- Upper half of a plain bearing for a pool robot's wheel; it passes the robot's weight to the axle.
- Datum: the axle's axis and the end face of the chassis boss; depths run into the boss.
- Boss: 32.1 mm across at its end, bore 26.2 mm, about 34 mm deep, with a keyway across its end 36 mm wide, 4.2 high and 7.3 deep, shared by both halves.
- Axle stub: 20 mm diameter at the boss's mouth, narrowing inward by 0.5° a side. Its groove, 16.4 mm diameter, lies 36.1 to 39.5 mm deep and must hold the wheel on.
- Lower half: meets this one on the level plane through the axis. It has two holes, 1.55 mm diameter and 2.4 deep, 11.7 mm either side of the axis, 1 mm deep from the datum. Its tab snaps behind the boss's inner end and keeps both halves, and so the wheel, in the boss.
- Wheel: its thrust ring, 27.2 to 31.6 mm in diameter, runs 2.3 mm outside the datum.
- 93 N at most, acting up to 25 mm outside the datum; 25.5 rpm, no grease, sandy water.
- 80,000 a year.

The stub is thicker than its groove, so a closed ring could not get into it. Split along the axis, the bearing closes round the stub before both slide into the boss.

HDPE needs no grease in water and does not swell. The load is light: 93 N over 20 × 38 mm averages 0.12 MPa, and the overhang raises that to nearly 1 MPa at the outer edge.

The half sleeve is 26 mm outside and 41.2 long. Its bore starts at 20.3 mm and follows the stub's taper. The mould opens square to the split, so its core comes out without need of that taper. At the inner end a collar 2.8 mm thick, with a 17 mm bore, sits in the groove and holds the wheel. A flange 34 mm across and 2 thick covers the boss's end, where the wheel can rub.

Two keys, 2 mm high, fill this half's share of the keyway and stop it turning. Two 1.6 mm dowels press into the lower half, so the pair stays on the stub during assembly.

The part in build123d (millimetres):

```python
"""Upper bushing. Carries the robot's weight.

z runs outward along the axle from the robot's middle, y up. The datum, the boss's end face, is at z = 186; depths run toward smaller z.
"""

import math
from build123d import *

PLAY = 0.3
SIDES = (-1, 1)
STUB_D = 20
GROOVE_X = 146.5
GROOVE_D = 16.4
SLEEVE_D = 26
BOSS_END = 186
TAB_W = 8
TAB_ROOT, TAB_ROOT_T, TAB_TIP_T = 172, 2.8, 1.7  # only for the lower half's tab, which tapers so that its barb leaves the chassis before its back meets the stub
SIDE_IN = 151.5


def tan(degrees):
    return math.tan(math.radians(degrees))


def closed(*runs):
    """A wire of the given edges and corner points, joined by straight lines."""
    ends = [(r @ 0, r @ 1) if isinstance(r, Edge) else (Vector(r), Vector(r)) for r in runs]
    edges = []
    for run, (_, end), (start, _) in zip(runs, ends, ends[1:] + ends[:1]):
        edges += [run] if isinstance(run, Edge) else []
        edges += [Edge.make_line(end, start)] if (end - start).length > 1e-6 else []
    return Wire(edges)


def across(*runs, x0=-200, x1=200):
    """A side view (y, z) drawn out along x. A list is a curve, a pair a corner."""
    wire = closed(*[Edge.make_spline([Vector(x0, *p) for p in r]) if isinstance(r, list) else (x0, *r) for r in runs])
    return Solid.extrude(Face(wire), (x1 - x0, 0, 0))


def block(x0, x1, y0, y1, z0, z1):
    return Solid.make_box(abs(x1 - x0), abs(y1 - y0), abs(z1 - z0), Plane((min(x0, x1), min(y0, y1), min(z0, z1))))


def peg(d, start, way, length, draft=0):
    """A round boss, pin or hole that narrows by its draft from start."""
    plane = Plane(start, z_dir=way)
    return Solid.make_cone(d / 2, d / 2 - length * tan(draft), length, plane) if draft else Solid.make_cylinder(d / 2, length, plane)


def turned(*points, at=Plane.XY):
    """A section (r, z) turned about the plane's axis."""
    return at * Solid.revolve(Face(closed(*[Edge.make_spline([Vector(r, 0, z) for r, z in p]) if isinstance(p, list) else (p[0], 0, p[1]) for p in points])), 360, Axis.Z)


def common(first, *others):
    for other in others:
        first = Compound(first.intersect(other).solids())
    return first


tab = False

bore = lambda x: STUB_D / 2 + PLAY / 2 + (x - BOSS_END - 2) * tan(0.5)
r, start, barb, w = SLEEVE_D / 2, GROOVE_X + PLAY, SIDE_IN + 0.3, TAB_W / 2
with BuildPart() as half:
    add(turned((GROOVE_D / 2 + PLAY, start), (r - 0.8, start), (r, start + 0.8), (r, BOSS_END), (r + 4, BOSS_END + 0.2), (r + 4, BOSS_END + 2), (bore(BOSS_END + 2), BOSS_END + 2), (bore(start + 2.8), start + 2.8), (GROOVE_D / 2 + PLAY, start + 2.8)))
    add([block(s * (r - 1), s * (r + 3), 0, 2, BOSS_END - 7, BOSS_END + 1) for s in SIDES])
    add(block(-30, 30, -30, 0, 100, 200), mode=Mode.SUBTRACT)
    dowels = [(s * (r - 1.3), 0, BOSS_END - 1) for s in SIDES]  # they hold the halves together on the stub
    if not tab:
        add([peg(1.6, at, (0, -1, 0), 2, 2) for at in dowels])
    else:
        add([peg(1.55, at, (0, 1, 0), 2.4, 2) for at in dowels], mode=Mode.SUBTRACT)
        add(common(turned((r - 1, barb - 4), (r + 1.2, barb - 0.6), (r + 1.2, barb), (r - 1, barb)), block(-w, w, 0, 20, 100, 200)))
        behind = across((0, 140), (20, 140), (20, barb - 4), (r - TAB_TIP_T, barb - 4), (r - TAB_TIP_T, barb), (r - TAB_ROOT_T, TAB_ROOT), (0, TAB_ROOT), x0=-w - 1.2, x1=w + 1.2)
        add([behind, *[block(s * w, s * (w + 1.2), 0, 20, 140, TAB_ROOT) for s in SIDES]], mode=Mode.SUBTRACT)

result = half.part
```
